Inside a gait trainer's control box, a 2.6 kg battery pack, 200 mm long, 75 mm wide and 110 mm high, stands on the sheet floor and must stay put when the machine bumps over door sills, taken as 5 g. The floor has two 4.5 mm holes on the pack's long centreline, 230 mm apart and reached by a screwdriver from below only, and the lid closes 44 mm from that centreline. The pack's socket, low on one long side, must stay free; 100 are needed a year.

A bump can lift the pack or slide it any way, so the holder has to grip it on top and on all four sides. I cut one blank from 2 mm 5052 aluminium and fold it. A 60 mm wide hoop passes over the pack's length, and two cheeks, 100 mm wide, turn down over its long sides by about 17 mm. They end far above the socket and stay 4 mm inside the lid.

The hoop has 0.3 mm of play at each side and rests on the pack's top. Its feet carry pressed-in M4 nuts, because the screws come from below.

At 5 g the pack lifts with 128 N. Each foot takes 64 N at 13.7 mm from its screw, where the nut's hole leaves 54.6 mm of its width, or about 24 MPa.

A slide toward a long side is harder on the feet. If the floor gives no grip, the cheeks take the 128 N at 93 mm above it, which puts 5.95 Nm on each foot. The foot tips on its edge, 30 mm from the screw, so the screw pulls with 198 N and the foot sees about 75 MPa, while 5052-H32 is sure to bear 160 MPa. That is why hoop and feet are 60 mm wide: at 40 mm the screw would pull with 298 N, and the foot would see about 177 MPa and could bend.

The part in FreeCAD (millimetres):

```python
"""Battery strap."""

import math

import FreeCAD as App
import Part
from FreeCAD import Vector

SIDES = (1, -1)  # the two faces of the sheet
CLINCH_HOLE = {4: 5.4, 5: 6.4}
BATTERY = (200, 75, 110)
BATTERY_STRAP_T = 2
BATTERY_FOOT = 15


def band(path, radius, thick):
    """The section of bent sheet or webbing whose middle runs through the corners of path; radius is inside each bend."""
    points = [Vector(x, y, 0) for x, y in path]
    ways = [(b - a).normalize() for a, b in zip(points, points[1:])]
    lefts = [Vector(-w.y, w.x, 0) for w in ways]
    mitres = [lefts[0], *((a + b) * (1 / (1 + a.dot(b))) for a, b in zip(lefts, lefts[1:])), lefts[-1]]
    outlines = []
    for side in SIDES:
        corners = [p + m * (side * thick / 2) for p, m in zip(points, mitres)]
        edges = []
        start = corners[0]
        for corner, a, b in zip(corners[1:-1], ways, ways[1:]):
            outside = side * a.cross(b).z < 0
            r = radius + thick * outside
            half = a.getAngle(b) / 2
            first = corner - a * (r * math.tan(half))
            last = corner + b * (r * math.tan(half))
            mid = corner + (b - a).normalize() * (r / math.cos(half) - r)
            edges.append(Part.LineSegment(start, first).toShape())
            edges.append(Part.Arc(first, mid, last).toShape())
            start = last
        edges.append(Part.LineSegment(start, corners[-1]).toShape())
        outlines.append(edges)
    head, tail = [
        Part.LineSegment(points[end] + mitres[end] * (thick / 2), points[end] - mitres[end] * (thick / 2)).toShape()
        for end in (0, -1)
    ]
    left, right = outlines
    return Part.Face(Part.Wire([*left, tail, *reversed(right), head]))


middle = BATTERY_STRAP_T / 2
side, top, toe = BATTERY[0] / 2 + middle + 0.3, BATTERY[2] + middle, BATTERY[0] / 2 + BATTERY_FOOT + 8
cheek = BATTERY[1] / 2 + middle + 0.3

strap = band([(-toe, middle), (-side, middle), (-side, top), (side, top), (side, middle), (toe, middle)], BATTERY_STRAP_T, BATTERY_STRAP_T)
strap = strap.extrude(Vector(0, 0, 60))  # wide feet, for when the pack slides against a cheek
strap.Placement = App.Placement(Vector(0, 30, 0), App.Rotation(Vector(1, 0, 0), 90))

# cheeks before and behind the pack
cheeks = band([(-cheek, top - 18), (-cheek, top), (cheek, top), (cheek, top - 18)], BATTERY_STRAP_T, BATTERY_STRAP_T)
cheeks = cheeks.extrude(Vector(0, 0, 100))
cheeks.Placement = App.Placement(Vector(-50, 0, 0), App.Rotation(Vector(1, 1, 1), 120))
strap = strap.fuse(cheeks).removeSplitter()

for s in SIDES:
    x = s * (BATTERY[0] / 2 + BATTERY_FOOT)
    strap = strap.cut(Part.makeCylinder(CLINCH_HOLE[4] / 2, BATTERY_STRAP_T + 2, Vector(x, 0, -1)))

result = strap
Part.show(result)
```
